Two places in a toy kit each need a short axle that turns in a beam and carries a wheel on either side. One length should serve both.
- Wheels have a cross bore 6.55 mm over the arms and 2.06 mm wide. Pads at 6.35 mm grip the axle, 4 mm either side of each wheel's middle.
- The beam's bore is 6.7 mm round.
- Place A: first wheel's middle at 0, beam at 10 mm, second wheel at 20 mm. Another shaft occupies the second wheel from 20.3 mm outward. Torque 0.095 N m at stall, 200 rpm.
- Place B: beam at 0, wheels at 10 mm on both sides, rolling freely.
- Pushed in by hand, without tools.
- 120,000 a year.

Place B sets the least length: the outer pads lie 14 mm from the middle, and the axle needs its full section there. At 35 mm it reaches 17.5 mm each way. In place A it ends at 20 mm, clear of the other shaft, and the surplus stands out in front of the first wheel.

The section is a cross, 6.45 mm over the arms and 2 mm thick at their roots. It clears the wheels' bores except at the pads, and its four crests run in the round beam hole with 0.25 mm of play. In torsion, J is about (6.45 + 4.45) × 2³ / 3 = 29 mm⁴, so 95 N mm gives 95 × 2 / 29 = 6.5 MPa.

That is low enough for moulded acetal, which also runs dry in a plastic beam. Two opposite arms taper slightly to leave the mould. Both ends are led in over 0.7 mm to find the bores.

The part in build123d (millimetres):

```python
"""Axle 35."""

import math
from build123d import *

DRAFT = 1
BORE = 6.7
JOURNAL = BORE - 0.25  # runs in the standard hole
AXLE, AXLE_RIB = JOURNAL, 2  # cross axle: over the ribs, and a rib's thickness


def lean(height, degrees=DRAFT):
    return abs(height) * math.tan(math.radians(degrees))


def outline(points, plane=Plane.XY):
    return plane * Face(Wire.make_polygon([(*p, 0) for p in points]))


def cross_bar(x0, x1, span=AXLE):
    """A cross section between two planes, its ribs drafted from the middle and its ends led in."""
    r, t, less = span / 2, AXLE_RIB / 2, lean(span / 2, 0.6)
    quarter = [(r + 0.5, t), (t, t), (t - less, r + 0.5)]
    points = quarter + [(-a, b) for a, b in quarter[::-1]]
    bar = Solid.extrude(outline(points + [(-a, -b) for a, b in points], Plane.YZ.offset(x0)), (x1 - x0, 0, 0))
    return bar & Solid.revolve(outline([(x0, 0), (x0 + 0.1, r - 0.5), (x0 + 0.7, r), (x1 - 0.7, r), (x1 - 0.1, r - 0.5), (x1, 0)]), 360, Axis.X)


length = 35

with BuildPart() as part:
    add(cross_bar(-length / 2, length / 2))

result = part.part
```
